We use one brushed motor in three places in a floor robot, twice to drive wheels and once for the brush roller. One pinion has to serve all three, which makes 900,000 a year.

The shaft is 2.3 mm in diameter with a flat that leaves 1.9 mm. Datum is the inner end of that flat. The shaft runs on at least 5 mm beyond it. Free length for the pinion is from 0.5 mm below the datum to 3.3 mm above.

It drives acetal wheels of module 0.6, 20 degree pressure angle and profile shift -0.3, 3 mm wide, starting 0.3 mm below the datum. The wheel drive has 45 teeth at 17.1 mm between centres; the roller drive has 54 at 19.8 mm.

Torque is 8 mN m rated and 25 mN m at the current limit, at up to 9,500 rpm, in grease.

Both centre distances give the same answer: 12 teeth of module 0.6. So few teeth would be undercut, which a profile shift of +0.3 just avoids; it also matches the wheels' -0.3.

I mould it in PA6, because the wheels are acetal and unlike plastics run better together. At 25 mN m the tooth force is 25/3.6 = 7 N. Over 3 mm of width, with a form factor of 0.3, that is about 13 MPa, which PA6 carries.

The bore is D-shaped, so the flat takes the torque, and 0.04 mm tighter than the shaft, so it presses on without glue. It goes right through, since the shaft continues. A wide chamfer at the entry leads it on and comes to rest where the flat ends, which sets the height without a gauge. The pinion is 3.2 mm long, to cover the wheel's 3 mm. At least 1.5 mm of plastic remains between bore and tooth roots.

The part in CadQuery (millimetres):

```python
"""Motor pinion. z = 0 is the end where the shaft enters; the datum, the inner end of the shaft's flat, lies at z = 0.3, and the shaft runs on toward +z."""

import math
import cadquery as cq

WHEEL_STAGES = [(0.7, 48, 12), (0.6, 45, 12), (0.6, 45, 12)]  # module, wheel, pinion, from the output back


def polar(r, angle):
    return r * math.cos(math.radians(angle)), r * math.sin(math.radians(angle))


def gear_sketch(module, teeth, shift=0.0, backlash=0.2):
    """Involute teeth, 20 degrees, with a tooth on +x."""
    pitch_r, alpha = module * teeth / 2, math.radians(20)
    base, root, tip = pitch_r * math.cos(alpha), pitch_r - module * (1.25 - shift), pitch_r + module * (0.95 + shift)

    def half(r):
        a = math.acos(min(base / r, 1))
        thick = math.pi / 2 + 2 * shift * math.tan(alpha) - backlash / 2
        return math.degrees(thick / teeth + math.tan(alpha) - alpha - math.tan(a) + a)

    radii = (base, (2 * base + tip) / 3, tip)
    sketch = cq.Workplane("XY")
    for k in range(teeth):
        a = 360 * k / teeth
        rising, falling = [polar(r, a - half(r)) for r in radii], [polar(r, a + half(r)) for r in radii[::-1]]
        start, end = polar(root, a - half(base)), polar(root, a + half(base))
        sketch = sketch.lineTo(*start) if k else sketch.moveTo(*start)
        sketch = (
            sketch.lineTo(*rising[0])
            .threePointArc(rising[1], rising[2])
            .lineTo(*falling[0])
            .threePointArc(falling[1], falling[2])
            .lineTo(*end)
        )
    return sketch.close()


def pinion_teeth(stage):
    return gear_sketch(stage[0], stage[2], 0.3)


MOTOR_385 = dict(shaft=2.3, over_flat=1.9)


def d_bore(size, tight=0.02):
    """It is pushed on to a shaft with a flat; the flat carries the torque."""
    d = size["shaft"]
    r, flat = d / 2 - tight, size["over_flat"] - d / 2 - tight
    y = math.sqrt(r**2 - flat**2)
    return cq.Workplane("XY").moveTo(flat, -y).lineTo(flat, y).threePointArc((-r, 0), (flat, -y)).close()


def d_lead_in(size):
    """A chamfer that reaches the flat as well."""
    depth = 0.4 + size["shaft"] - size["over_flat"]
    return cq.Workplane("XY").circle((size["shaft"] + 0.6) / 2).extrude(depth, taper=45)


def pinion(stage, high, motor):
    """The motor's shaft enters at z = 0."""
    return pinion_teeth(stage).extrude(high).cut(d_bore(motor).extrude(high)).cut(d_lead_in(motor))


result = pinion(WHEEL_STAGES[2], 3.2, MOTOR_385)
```
